A compression spring is to be kept as a caged cartridge by one pin along its axis. At one end the pin is fixed for good in a plastic cup with a 2 mm floor and a 4.2 mm hole; behind that floor is a recess 8 mm across and 4 mm deep. At the other end it slides through a second cup, also with a 2 mm floor, a 5.2 mm hole and a bore that narrows to 7.5 mm. When the cartridge is loose, the pin must hold the two floors' facing sides 29 mm apart against 113 N; in use it slides freely and carries nothing. Joining is done with the spring compressed. The yearly need is 40,000, for damp air at -20 to 80 °C.

A headed pin with a tail that is flared in place needs no thread, nut or clip, and can't come loose. C260 brass suits both steps: it heads cold, flares without cracking, and resists damp.

The 5 mm shank is 31 mm long, the 29 mm gap plus the sliding cup's floor. Its 7 x 1.2 mm head passes inside the 7.5 mm bore and catches on that floor. At the other end the shank steps down to a 4 mm tail. The shoulder stops on the fixed cup's floor and backs it while the tail is flared.

The tail has a 2.6 mm hole, which lets it open to 5.6 mm under a light press. Its ring of 7.3 mm² carries the 113 N at 16 MPa. The weakest section is the flare's root, where the opened hole leaves a wall of 0.5 mm: 5.7 mm², with 20 MPa on average. The flare takes up 0.6 mm of the 4 mm recess.

The part in build123d (millimetres):

```python
"""Preload pin. A shoulder rivet, z from its shoulder toward its head; the hollow tail is drawn as flared over the floor of the short cup, the fixed one.
The cartridge stands between an end cap and a piston, whose places set the pin's length."""

from build123d import *

BODY_L = 124.4
CAP_L = 28
CAP_WALL = 3
PISTON_X = 40  # outer face at rest
POCKET_H = 12.3
CARTRIDGE_X = BODY_L / 2 + CAP_L - CAP_WALL  # outer end, right on the cap's end wall, which gives the spring the length to last
CARTRIDGE_L = CARTRIDGE_X - PISTON_X + POCKET_H
LONG_CUP_L = 27
SHORT_CUP_L = 6
CUP_FLOOR_T = 2
PIN_D, PIN_HEAD_D, PIN_HEAD_T, PIN_SLACK = 5, 7, 1.2, 2.5  # a loose cartridge is longer by the slack than one in place with the piston at rest
PIN_TAIL_D, PIN_FLARE_D, PIN_FLARE_T, PIN_HOLLOW_D, PIN_HOLLOW_H = 4, 5.6, 0.6, 2.6, 2.2
PIN_SHANK_L = CARTRIDGE_L - SHORT_CUP_L - LONG_CUP_L + CUP_FLOOR_T + PIN_SLACK


def half_section(points):
    """An outline of (radius, z) points, to be revolved about Z."""
    with BuildSketch(Plane.XZ) as section:
        with BuildLine():
            Polyline(*points, close=True)
        make_face()
    return section.sketch


tail, head = -CUP_FLOOR_T - PIN_FLARE_T, PIN_SHANK_L + PIN_HEAD_T
with BuildPart() as pin:
    revolve(half_section([
        (0, tail + PIN_HOLLOW_H), (PIN_HOLLOW_D / 2, tail + PIN_HOLLOW_H), (PIN_HOLLOW_D / 2, -CUP_FLOOR_T), (PIN_HOLLOW_D / 2 + PIN_FLARE_T, tail),
        (PIN_FLARE_D / 2, tail), (PIN_FLARE_D / 2, -CUP_FLOOR_T), (PIN_TAIL_D / 2, -CUP_FLOOR_T), (PIN_TAIL_D / 2, 0), (PIN_D / 2, 0),
        (PIN_D / 2, PIN_SHANK_L), (PIN_HEAD_D / 2, PIN_SHANK_L), (PIN_HEAD_D / 2, head), (0, head)]), Axis.Z)

result = pin.part
```
